Each leg of a light quadcopter is made of two halves, one on either side of a 5 mm thick stub under the arm; this is the half that also sets the gap at the foot. Heights are from the floor and distances from the craft's axis. The arm's heel bears down at 145 mm height, 208 to 213 mm out. Between edges 208 mm out, upright, and 223 mm out, leaning 27° outward, the stub's 6 mm bars frame two windows for 2.5 mm cable ties, 107 to 141 mm up. The middle of the sole is 161 mm out, and the leg rises from there at 28° to the vertical. The opposite half has a 3.6 mm socket, 2.6 mm deep, 2 mm up the leg from a point at 5 mm height, and a 3.4 mm hole 13 mm up. A hard landing puts 26.5 N upward on the leg. Eighty are needed a year.

This half should be cheap to replace and strong in bending along its length. I print it solid in PETG, flat on its outer face, so that the beads run down the leg.

The cheek is 4 mm thick. Its windows and 6 mm bars repeat the stub's, so one tie can bind both halves and the stub. The top edge bears on the heel at 145 mm.

A block 5 mm high at the foot fills the gap that the stub makes higher up, so the two halves lie parallel. A 3 mm peg on it, 2 mm long, enters the socket with 0.3 mm of play a side. The 3.4 mm hole passes an M3 screw.

Six more holes, growing from 3 to 7 mm, lighten the leg as it widens. The weakest section is at a 5 x 3.5 mm slot that passes a tie under the stub. It lies 51 mm sideways from the sole, and two halves give about 180 mm³ there, so bending is 26.5 x 51 / 180 = 7.5 MPa.

CAD program (build123d, mm):

```python
"""Spacer cheek. The half of a leg that carries the foot block; z = 0 is its inner face."""

import math
from build123d import *

UP = (Align.CENTER, Align.CENTER, Align.MIN)
LEAD_IN = 0.3
CLEAR_M3 = 3.4
ARM_TOP = 156
HEEL_DEPTH = 11
FIN_T = 5
CHEEK_T = 4
FOOT, SOLE_W, SOLE_CORNER, LEG_LEAN = (164, 5), 9.5, 2.5, 28
KNEE_IN, KNEE_OUT, BAR_LEAN, BAR = (208, 104), (223, 102), 27, 6
LEG_TOP = ARM_TOP - HEEL_DEPTH
UPPER_WINDOW, LOWER_WINDOW = (128, 132, 141, 141), (107, 107, 124.5, 121)  # heights of the corners, inner sill first
FIN_TIP = LOWER_WINDOW[0] - BAR
TIE_SLOT_X, TIE_SLOT = 215.3, (5, 3.5)
LEG_HOLE_PITCH, LEG_HOLES = 13, (3, 3.8, 4.6, 5.4, 6.2, 7)
SPACER_L, PEG_D, PEG_L = 19, 3, 2  # block between the cheeks


def polar(r, angle):
    return r * math.cos(math.radians(angle)), r * math.sin(math.radians(angle))


def up_the_leg(s):
    dx, dy = polar(s, 90 - LEG_LEAN)
    return FOOT[0] + dx, FOOT[1] + dy


def outer_edge(height, inset=0):
    """The point at that height on the leg's sloping outer bar."""
    lean = math.radians(BAR_LEAN)
    return KNEE_OUT[0] + (height - KNEE_OUT[1]) * math.tan(lean) - inset / math.cos(lean), height


def leg_window(heights):
    inner = KNEE_IN[0] + BAR
    with BuildSketch() as window:
        Polygon((inner, heights[0]), outer_edge(heights[1], BAR), outer_edge(heights[2], BAR), (inner, heights[3]), align=None)
        fillet(window.vertices(), 1)
    return window.sketch


def cheek_outline():
    with BuildSketch() as outline:
        sole = FOOT[0] - FOOT[1] * math.tan(math.radians(LEG_LEAN))
        Polygon((sole + SOLE_W / 2, 0), KNEE_OUT, outer_edge(LEG_TOP), (KNEE_IN[0], LEG_TOP), KNEE_IN, (sole - SOLE_W / 2, 0), align=None)
        fillet(outline.vertices().group_by(Axis.Y)[0], SOLE_CORNER)
        fillet(outline.vertices().group_by(Axis.Y)[-1], 1)
        fillet(outline.vertices().sort_by_distance((*KNEE_IN, 0))[0], 12)
        add([leg_window(UPPER_WINDOW), leg_window(LOWER_WINDOW)], mode=Mode.SUBTRACT)
        with Locations((TIE_SLOT_X, FIN_TIP - TIE_SLOT[1] / 2)):
            Rectangle(*TIE_SLOT, mode=Mode.SUBTRACT)
        for k, d in enumerate((CLEAR_M3, *LEG_HOLES), 1):
            with Locations(up_the_leg(k * LEG_HOLE_PITCH)):
                Circle(d / 2, mode=Mode.SUBTRACT)
    return outline.sketch


with BuildPart() as cheek:
    extrude(cheek_outline(), amount=CHEEK_T, dir=(0, 0, -1))
    with BuildSketch():
        add(cheek_outline())
        with Locations(FOOT):
            Rectangle(2 * SOLE_W, 2 * SPACER_L, rotation=-LEG_LEAN, mode=Mode.INTERSECT)
    extrude(amount=FIN_T, dir=(0, 0, 1))
    with Locations((*up_the_leg(2), FIN_T)):
        Cylinder(PEG_D / 2, PEG_L, align=UP)
    chamfer(cheek.edges().group_by(Axis.Z)[-1], LEAD_IN)

result = cheek.part
```
